- Connects a meter wire (6 A, up to 6 mm²) to a transformer's winding.
- Datum: top face, z 0, on the vertical axis.
- An M4 screw clamps the wire from above and enters by up to 9.
- Two case halves close round the terminal from the sides. They form a pocket 8.2 square from z -3.3 to -5.3, a wall with a Ø6.8 hole from -5.3 to -7.1, and cheeks 8.2 apart from there to -11.6.
- The case must hold it against turning and against 80 N upward.
- A 1.5 mm copper wire is soldered on below; the coil begins at z -19.
- 10,000 a year.

Since the case closes from the sides, the post can lock itself in by shape. It is 8 mm square with a neck of Ø6.4, 2 mm long, under a 5.3 mm head. The body below the neck can't pass the 6.8 hole: 80 N spreads over about 28 mm² of plastic, or 3 MPa. The flats in pocket and cheeks stop it turning.

The M4 thread is 10.5 deep, beyond the screw's longest reach, and the drill goes to 11.8 to give the tap room. The neck keeps 20 mm² round the thread, ample for 6 A.

A pin of Ø3 and 3 long at the bottom takes the hooked wire for soldering and ends at z -16, clear of the coil. Free-cutting brass suits the work: square bar, drilled, tapped, necked and parted off in one chucking.

The model, in build123d:

```python
"""Terminal. Square post, tapped M4 from its top at z = 0, with a neck and a solder pin."""

from build123d import *

POST_W = 8
POST_CORNER = 0.4
POST_THREAD = 4
POST_PITCH = 0.7
POST_HEAD, POST_BODY, POST_MOUTH, POST_TAPPED, POST_DRILLED = 5.3, 13, 4.8, 10.5, 11.8
NECK_D, NECK_L, PIN_D, PIN_L = 6.4, 2, 3, 3

with BuildPart() as part:
    with BuildSketch():
        RectangleRounded(POST_W, POST_W, POST_CORNER)
    extrude(amount=-POST_BODY)
    with BuildSketch(Plane.XY.offset(-POST_HEAD)):
        Circle(POST_W)
        Circle(NECK_D / 2, mode=Mode.SUBTRACT)
    extrude(amount=-NECK_L, mode=Mode.SUBTRACT)
    with BuildSketch(Plane.XY.offset(-POST_BODY)):
        Circle(PIN_D / 2)
    extrude(amount=-PIN_L)
    CounterSinkHole(POST_THREAD / 2, POST_MOUTH / 2, POST_TAPPED, 90)
    Hole((POST_THREAD - POST_PITCH) / 2, POST_DRILLED)

result = part.part
```
